- Keeps a cable trunk from touching a fast hollow shaft inside a robot's forearm gear.
- Datum: the outer face of the gear's end cover, which turns slowly with the forearm.
- Cover: 19 bore, 4.5 deep, and three M2.5 threads, 5 deep, on a 30 circle.
- Behind it runs the shaft, bore 19, at up to 5,400 rpm. It ends 62.5 behind the datum.
- Through it: a trunk of wires and air hoses, 11.5 across, that twists by ±160°. A split rubber bush, 16.7 across and 7 long, grips it at the datum end.
- The trunk may push sideways with about 10 N.
- In front of the cover, a passage 42 across is free.
- 1,000 are needed each year.

Only 19 mm is available, for a running gap, a wall and a trunk that must twist freely. I give the bore 16.5 mm, which the trunk fills by (11.5 / 16.5)² = 49% and which grips the bush. The outside is 18.1 mm. That leaves a 0.8 mm wall and 0.45 mm of air to the spinning shaft.

The tube reaches 66 mm back, 3.5 mm past the shaft's end, so the trunk never meets the shaft's spinning edge. The tube's own mouth turns only slowly against it, and has its edge broken by 0.3 mm. It is held at one end only, so it must start square. A 4 mm long collar of 18.97 mm centres it in the cover, and a flange 36 mm across and 2 mm thick is held by three screws. A 10 N push at the far end bends the tube by less than 0.01 mm.

It is turned from 6061-T6, which keeps the thin wall concentric. The flange is drilled in a jig.

The model, in CadQuery:

```python
"""J4 guard tube."""

import cadquery as cq

CLEAR = {2: 2.4, 2.5: 2.9, 3: 3.4, 4: 4.5, 5: 5.5, 6: 6.6}
PLAY = 0.03  # a pilot or journal is this much under its bore
J4_HOLLOW = (19, 25)
J4_GUARD_PCD = 30

tube_r = 18.1 / 2
pilot_r = (J4_HOLLOW[0] - PLAY) / 2
flange_r = 36 / 2  # its screwed flange keeps it square in the shaft
bore_r = 16.5 / 2
bottom, shoulder, thickness = -66, -4, 2
edge = 0.3

# The corners (radius, z) of the half section
profile = [
    (tube_r - edge, bottom),
    (tube_r, bottom + edge),
    (tube_r, shoulder),
    (pilot_r, shoulder),
    (pilot_r, 0),
    (flange_r - edge, 0),
    (flange_r, edge),
    (flange_r, thickness - edge),
    (flange_r - edge, thickness),
    (bore_r + edge, thickness),
    (bore_r, thickness - edge),
    (bore_r, bottom + edge),
    (bore_r + edge, bottom),
]

guard = cq.Workplane("XZ").polyline(profile).close().revolve(360, (0, 0, 0), (0, 1, 0))

# flange screws
screws = (
    cq.Workplane("XY")
    .polarArray(J4_GUARD_PCD / 2, 60, 360, 3)
    .circle(CLEAR[2.5] / 2)
    .extrude(thickness)
)

result = guard.cut(screws)
```
